Back plate for the connection box above a robot's elbow. Datum: elbow axis, x and z in the arm's plane.

It bolts to a cast pad with M6 threads at x -18 and 37, z 84. The box's open rim, x -33 to 52 and z 94 to 258, seals against it; three M4 pillars in the box stand at (11, 249), (-22, 105) and (41, 105). Two M6 pillars for a cable bracket stand behind it at (100, 154) and (68, 164).

Through it pass two 23 mm sockets at (33, 172) and (33, 204), a 14 mm air union at (33, 232), and a grommet for a 32 mm hole at (-12, 228). A cable clamp with M4 screws sits at (-26, 140) and (16, 140), and an M4 earth stud at (14, 108).

About 3 kg hangs on it. With the arm's acceleration, reckon 60 N square to the plate, 90 mm above the pad's screws. IP54, 300 a year.

Everything hangs from two screws at the lower edge, so the plate works as a cantilever. The moment is 60 × 0.09 = 5.4 N m. Across the screw holes 72 mm of width remain. At 4.76 mm thick that is 72 × 4.76²/6 = 272 mm³ and 20 MPa. A 1.9 mm sheet would see about 125 MPa, bend about 16 times as far, and be too thin for M4 threads.

So I take 4.76 mm S235 plate, cut by laser with all its openings, then drilled and tapped in a jig for the cable clamp. It stays flat, which the box's seal needs.

The outline follows the box's rim and runs down to z 76, which leaves 8 mm below the pad's screws. An ear reaches out to x 110 for the two bracket pillars, so they need no part of their own. The socket holes are 23.2 mm and the union's 14.2 mm, 0.2 mm over their threads. Powder coating protects the plate.

The model, in CadQuery:

```python
"""Junction plate, drawn flat: its x and y are the brief's x and z, from the elbow's axis.
The box seals on the top face; the cable clamp and the bracket's pillars stand on the underside, at z = 0."""

import cadquery as cq

CLEAR = {3: 3.4, 4: 4.5, 5: 5.5, 6: 6.6, 8: 9, 10: 11}  # ISO 273, medium

PLATE = 4.76
GROMMET_HOLE = 32
EARTH_SCREW = 4
JUNCTION_X = (-33, 52)
JUNCTION_Z = (94, 258)
PAD_SCREW_Z = 84
PAD_POINTS = [(JUNCTION_X[0] + 15, PAD_SCREW_Z), (JUNCTION_X[1] - 15, PAD_SCREW_Z)]
UNION_D = 14
JUNCTION_POSTS = [(11, 249), (-22, 105), (41, 105)]
TRUNK_SOCKETS, TRUNK_SOCKET_D, TRUNK_UNION, JUNCTION_OUTLET = [(33, 172), (33, 204)], 23, (33, 232), (-12, 228)  # power and signal, air, and the leads' grommet
CLIP_POSTS = [(100, 154), (68, 164)]
COMB_AT = (-5, 140)
COMB_SCREWS = 42
COMB_TAP = 4
COMB_TAPS = [(COMB_AT[0] + side * COMB_SCREWS / 2, COMB_AT[1]) for side in (1, -1)]
JUNCTION_EARTH = (14, 108)  # for a clinch stud

(x0, x1), z0, z1, (ear_x, ear_z) = JUNCTION_X, PAD_SCREW_Z - 8, JUNCTION_Z[1], CLIP_POSTS[0]
ear = [(x1, ear_z - 24), (ear_x + 10, ear_z - 11), (ear_x + 10, ear_z + 11), (x1, ear_z + 30)]
ear_roots = cq.selectors.BoxSelector((x1 - 1, ear_z - 25, -1), (x1 + 1, ear_z + 31, PLATE + 1))

plate = (
    cq.Workplane("XY")
    .polyline([(x0, z0), (x1, z0), *ear, (x1, z1), (x0, z1)])
    .close()
    .extrude(PLATE)
    .edges("|Z and >X").fillet(8)
    .edges(ear_roots).fillet(6)
    .edges("|Z and (<Y or >Y)").fillet(3)
)

for d, points in (
    (CLEAR[6], PAD_POINTS + CLIP_POSTS),
    (CLEAR[4], JUNCTION_POSTS),
    (GROMMET_HOLE, [JUNCTION_OUTLET]),
    (TRUNK_SOCKET_D + 0.2, TRUNK_SOCKETS),
    (UNION_D + 0.2, [TRUNK_UNION]),
    (COMB_TAP, COMB_TAPS),
    (EARTH_SCREW, [JUNCTION_EARTH]),
):
    plate = plate.cut(cq.Workplane("XY").pushPoints(points).circle(d / 2).extrude(PLATE))

result = plate
```
